- Seals a round cover on a robot joint against wash water.
- Both sealing faces are flat rings about one axis, 132 mm outside and 106 mm inside.
- Four M4 screws sit on a 119 mm circle, at 45° to the main axes. Round each, the cover has a pad 7 mm across and 1 mm high that meets the metal, so the gap elsewhere is 1 mm.
- The cover is thin printed nylon and bows under a hard seal.
- Low-pressure hosing, water up to 50 °C; the cover comes off for service.
- The edge should not bulge out past the cover.
- Two per robot, 50 a year.

Because the pads fix the gap at 1 mm, thickness alone sets the squeeze. Foam 1.5 mm thick is compressed by a third, which closes small unevenness without bowing a thin nylon cover. A solid rubber ring would push much harder for the same squeeze.

The ring is 131 mm outside, 0.5 mm short of the rim all round, so that the pressed foam does not stand out. Inside it follows the 106 mm edge. The four holes are 7.4 mm, which clears the pads by 0.2 mm; foam caught under a pad would upset the gap. Beside each hole 2.3 mm of foam remain outside and 2.8 inside, so the seal runs on unbroken.

Fifty a year do not pay for a cutting die, so it is laser-cut from closed-cell sheet.

The part in OpenSCAD (millimetres):

```openscad
// Elbow gasket.

$fn = 192;

FOAM = 1.5;
MID_R = 66;
LIP_W = 13;
PAD_D = 7;
eps = 0.01;

module cap_screws(r) {
    for (a = [45:90:315])
        rotate(a) translate([r - LIP_W / 2, 0]) children();
}

module round_gasket(r) {
    difference() {
        cylinder(r = r - 0.5, h = FOAM);
        translate([0, 0, -eps]) {
            cylinder(r = r - LIP_W, h = FOAM + 2 * eps);
            cap_screws(r) cylinder(d = PAD_D + 0.4, h = FOAM + 2 * eps);
        }
    }
}

round_gasket(MID_R);
```
